Two chemical cans, each 184 mm wide, 216 mm deep and about 12 kg when full, stand side by side in the column of a car wash gantry, and this part carries them. The column's rear wall is 4 mm thick and has three holes for M8 at 150 mm pitch, 45 mm below the level on which the cans are to stand; everything comes in from the front through an opening 425 mm wide. Shampoo and wax will be spilt on it, cans must not slide off when the gantry starts or stops, and 300 are needed a year.

Spilt chemicals creep under any coating that a can has scratched, so the shelf is bare 304 stainless, 4 mm thick. Laser and brake make it in one piece with two bends.

- Width: two cans with a gap take about 380 mm. The shelf is 400 mm wide and still passes the 425 mm opening.
- Depth: 245 mm leaves room round a 216 mm can. A front lip 35 mm high stops the cans when the gantry brakes.
- Back: a 70 mm flange hangs down against the wall, with three 9 mm holes.

Two cans weigh 235 N and act about 120 mm from the wall: 28 N m. At the rear bend that is 28,000/(400 × 4²/6) = 26 N/mm². The flange levers on its lower edge, 25 mm below the screws, which take about 1.1 kN together. No side brackets are needed.

The part in FreeCAD (millimetres):

```python
"""Can shelf, drawn where it sits in the gantry: x runs across the bay from its middle, y rearward from the doors' front, z up from the floor.

The rear wall's inner face is at y = 416, and the cans stand at z = 560.
"""

import math
import FreeCAD as App
import Part
from FreeCAD import Vector

INNER, COLUMN_W = 1250, 485
COLUMN_X = INNER + COLUMN_W / 2
COLUMN_BACK = 420
COLUMN_T = 4
SHELF_TOP = 560
SHELF_T = 4
X, Y = Vector(1, 0, 0), Vector(0, 1, 0)
CLEARANCE = {8: 9}
SHELF_SCREWS = [Vector(COLUMN_X + x, COLUMN_BACK, SHELF_TOP - 45) for x in (-150, 0, 150)]


def outline(x, *corners):
    """A closed outline at x through corners (y, z) or (y, z, radius)."""
    points, spans = [Vector(x, c[0], c[1]) for c in corners], []
    for k, corner in enumerate(corners):
        here, radius = points[k], corner[2] if len(corner) > 2 else 0
        back, on = (points[k - 1] - here).normalize(), (points[(k + 1) % len(points)] - here).normalize()
        half = back.getAngle(on) / 2
        reach = radius / math.tan(half) if radius else 0
        crown = here + (back + on).normalize() * (radius * (1 / math.sin(half) - 1)) if radius else None
        spans.append((here + back * reach, crown, here + on * reach))
    edges = []
    for (start, crown, end), following in zip(spans, spans[1:] + spans[:1]):
        if crown is not None:
            edges.append(Part.Arc(start, crown, end).toShape())
        if (following[0] - end).Length > 1e-6:
            edges.append(Part.LineSegment(end, following[0]).toShape())
    return Part.Face(Part.Wire(edges))


back = COLUMN_BACK - COLUMN_T
front = back - 245
inside, outside = SHELF_T, 2 * SHELF_T  # bend radii
section = outline(
    COLUMN_X - 200,
    (back, SHELF_TOP - 70),
    (back, SHELF_TOP, outside),
    (front, SHELF_TOP, inside),
    (front, SHELF_TOP + 35),
    (front - SHELF_T, SHELF_TOP + 35),
    (front - SHELF_T, SHELF_TOP - SHELF_T, outside),
    (back - SHELF_T, SHELF_TOP - SHELF_T, inside),
    (back - SHELF_T, SHELF_TOP - 70),
)
shelf = section.extrude(X * 400)

holes = [Part.makeCylinder(CLEARANCE[8] / 2, 24, p + Y, -Y) for p in SHELF_SCREWS]
shelf = shelf.cut(holes)

result = shelf
Part.show(result)
```
